On top of the figure's head, the hatch carries a large dummy control dial in light grey. It does nothing, but it is what people see when they look down on the figure, and some will try to turn or pick at it.

The hatch is a white painted plastic shell with a flat-bottomed round recess for the dial, Ø98.6 and 1 mm deep. The dial may rise up to 5 mm above the hatch, so that the head still looks flat. It must not come off in visitors' hands. It is used indoors and wiped daily. Four pieces cover a year.

The dial only has to look right and stay on. Four a year are sintered from PA12 and painted, like any small show piece.

It is a solid disc of Ø98, which leaves 0.3 mm all round in the recess for paint and print scatter. The back is flat, so about 75 cm² can be glued, far more than fingers can pull off.

The rim is 2 mm high. With 1 mm sunk, only 1 mm of edge stands out, which gives little to pick at. From there the face crowns gently to 4 mm in the middle, so it rises 3 mm above the hatch and stays within the 5 mm allowed. A smooth crown without grooves is easy to wipe.

The part in CadQuery (millimetres):

```python
"""Head dial."""

import cadquery as cq

DIAL = 98
DIAL_H = 3


def crown(half, rise):
    """Radius of an arc of that half chord and rise."""
    return (half**2 + rise**2) / (2 * rise)


d = DIAL
rim = 2
high = 1 + DIAL_H

result = (
    cq.Workplane("XZ")
    .lineTo(d / 2, 0)
    .lineTo(d / 2, rim)
    .radiusArc((0, high), -crown(d / 2, high - rim))
    .close()
    .revolve(360, (0, 0, 0), (0, 1, 0))
)
```
